One of two catches that hold an ankle cuff's toothed bow, each alone if need be. It works in a 2.5 mm layer. Datum: the bow's pivot, Y toward the tether.

- Socket for it to rock in: radius 2.95 at (−18.5, 89.8).
- Opposite wall: arc of radius 38.95 about the socket, up to a ledge at y 87.2 that runs to x 21.9. The pawl must rest there, 0.6° low, without the bow.
- Bow teeth: tips at radius 85.5, 1.4 deep, 3° apart, 1.85 wide, holding flanks at 81, 84 and 87°, undercut 10°, pushing 550 N toward +X when both pawls hold.
- Key bit: sweeps 3.9 mm about (16.5, 92.5), from −Y toward −X, to free the teeth.
- Lock bar: underside y 97.35. Its hump, foot y 95.5, comes to x 8.8 to 11 and must then block the pawl.
- Hairpin spring: leg 13 long, loop 4.5 high, 0.4 strip, pressing down.

Oiled. 80,000 a year.

So many small faces in one flat outline suit pressed powder: sintered steel, hardened, blackened and oiled, 2.3 mm thick.

A round heel of 2.8 mm radius rocks in the socket. Three teeth share 550 N, about 185 N each, with undercut flanks that draw the pawl in. The metal is brittle, so their roots are round, at 0.5 mm. The toe butts on the wall 7 to 9° below the heel, nearly in line with the teeth, so load presses the pawl and hardly bends it. A finger above the toe, at y 87.6, comes down on the ledge.

The nose, underside y 90.7, lies in the bit's path. A 4° lift raises the tooth nearest the heel 22.9 × 0.07 = 1.6 mm, against 1.25 mm of mesh. The lug's top is at y 95.3, so the hump leaves it 0.2 mm.

The spring sits in a bed with a shoulder at its leg's tip and a hook over its loop. A shallow hollow lets the leg flex.

The part in FreeCAD (millimetres):

```python
"""Pawl."""

import FreeCAD as App
import Part
from FreeCAD import Vector
from math import cos, degrees, radians, sin, tan

SPACER_T = 2.5
PLAY = 0.15
CORNER_R = 0.5
TIP_R = 85.5
ROOT_R = 84.1
PITCH = 3
UNDERCUT = 10
VALLEY = 0.6
ROOT_FILLET = 0.3
HEEL_AT, HEEL_R, TOE_R = (-18.5, 89.8), 2.8, 38.8
PAWL_T = SPACER_T - 0.2
EDGE_R = 0.3
WALL = 1.5
PAWL_TOOTH = 81
PAWL_TEETH = 3
BACKLASH = 0.17
NECK_TOP, NECK_UNDER, BELLY, SEAT_Y, SEAT_PAD, HOLLOW, PAWL_BACK = 91.3, 88.3, (-11, 86.6), 90.4, 1.5, 0.5, 92
GULLET, GULLET_R, BUTT = 0.8, 0.5, (-9, -7)  # the teeth's round roots; the toe's bearing face, in degrees about the heel
TOE = [(20, 87.6), (21.6, 87.6), (21.6, 89.1), (19.3, 89.1), (17.6, 86.5), (15.3, 86.5)]  # cranked, to stay under the keyway between clicks
LUG_X = 8.8
LUG_W = 2.2
LUG_TOP = 95.3
NOSE_X, NOSE_Y, NOSE_TOP, MOUTH_X, MOUTH_Y = 14.1, 90.7, 92.4, 12, 88.5
SPRING_T, SPRING_R, SPRING_X, SPRING_LEG = 0.4, 1.6, -10.5, 13
LOOP_BACK = 0.5
LOOP_R = SPRING_R + SPRING_T


def polar(r, angle, about=(0, 0)):
    return about[0] + r * cos(radians(angle)), about[1] + r * sin(radians(angle))


def rounded(corners):
    """A closed outline from corners (x, y, radius), the first of them sharp."""
    first = Vector(*corners[0][:2])
    edges, at = [], first
    for before, (x, y, radius), after in zip(corners, corners[1:], [*corners[2:], corners[0]]):
        corner = Vector(x, y)
        if not radius:
            edges.append(Part.LineSegment(at, corner).toShape())
            at = corner
            continue
        a = (Vector(*before[:2]) - corner).normalize()
        b = (Vector(*after[:2]) - corner).normalize()
        half = a.getAngle(b) / 2
        start = corner + a * (radius / tan(half))
        middle = corner + (a + b).normalize() * (radius / sin(half) - radius)
        end = corner + b * (radius / tan(half))
        edges += [Part.LineSegment(at, start).toShape(), Part.Arc(start, middle, end).toShape()]
        at = end
    edges.append(Part.LineSegment(at, first).toShape())
    return Part.Wire(edges)


def teeth(first, count, lift, turn, gullet):
    """Corners of ratchet teeth, anticlockwise from the foot of the first steep flank; the undercut draws the pawl in under load.
    In the pawl each steep flank runs on into a round gullet."""
    hook = degrees((TIP_R - ROOT_R) * tan(radians(UNDERCUT)) / ROOT_R)
    form = [(ROOT_R, hook, ROOT_FILLET), (TIP_R + gullet, -hook * gullet / (TIP_R - ROOT_R), GULLET_R),
            (ROOT_R, PITCH + hook - VALLEY, EDGE_R)]
    return [(*polar(r + lift, first + k * PITCH + angle - turn), radius) for k in range(count) for r, angle, radius in form]


def pawl_outline():
    """Neck, three teeth, a toe that butts in line with them, the nose that a quarter turn of the key lifts, the lug that the bar blocks,
    and the spring's seat: a shoulder at the tip of its leg, a hollow for the leg to flex into, and a hook that holds its loop down."""
    x, seat, lip = HEEL_AT[0], SPRING_X + SPRING_LEG + PLAY, SPRING_X + EDGE_R
    loop, over = SPRING_X - LOOP_R, SEAT_Y + 2 * LOOP_R + LOOP_BACK + PLAY
    last, *row = teeth(PAWL_TOOTH - PITCH, PAWL_TEETH + 1, PLAY, BACKLASH, GULLET)[2:-1]
    toe = [(*last[:2], 0), (*polar(TIP_R + PLAY, PAWL_TOOTH - PITCH), 0),
           (*polar(TOE_R, BUTT[0], HEEL_AT), EDGE_R), (*polar(TOE_R, BUTT[1], HEEL_AT), 0)]
    back = [*TOE, (MOUTH_X, MOUTH_Y), (MOUTH_X, NOSE_Y), (NOSE_X, NOSE_Y), (NOSE_X, NOSE_TOP), (LUG_X + LUG_W, NOSE_TOP),
            (LUG_X + LUG_W, LUG_TOP), (LUG_X, LUG_TOP), (LUG_X, PAWL_BACK), (seat, PAWL_BACK)]
    bed = [(seat, SEAT_Y, PLAY), (seat - SEAT_PAD, SEAT_Y, 0), ((lip + seat) / 2, SEAT_Y - HOLLOW, SPRING_LEG), (lip, SEAT_Y, 0)]
    hook = [(loop, SEAT_Y, LOOP_R), (loop, over, LOOP_R), (lip + PLAY, over, EDGE_R), (lip + PLAY, over + WALL, EDGE_R),
            (loop - WALL, over + WALL, LOOP_R + WALL), (loop - WALL, NECK_TOP, CORNER_R)]
    return rounded([(x, NECK_TOP, 0), (x, NECK_UNDER, 0), (BELLY[0] - HEEL_R, NECK_UNDER, HEEL_R), (*BELLY, HEEL_R),
                    *row[::-1], *toe, *((*p, EDGE_R) for p in back), *bed, *hook])


heel = Part.makeCylinder(HEEL_R, PAWL_T, Vector(*HEEL_AT, -PAWL_T / 2))
pawl = Part.Face(pawl_outline()).extrude(Vector(0, 0, PAWL_T)).translated(Vector(0, 0, -PAWL_T / 2))
pawl = pawl.fuse(heel).removeSplitter()

# the two corners where the neck meets the heel
neck = App.BoundBox(
    HEEL_AT[0], NECK_UNDER - EDGE_R, -PAWL_T / 4,
    HEEL_AT[0] + HEEL_R, NECK_TOP + EDGE_R, PAWL_T / 4,
)
pawl = pawl.makeFillet(EDGE_R, [edge for edge in pawl.Edges if neck.isInside(edge.CenterOfMass)])

result = pawl
Part.show(result)
```
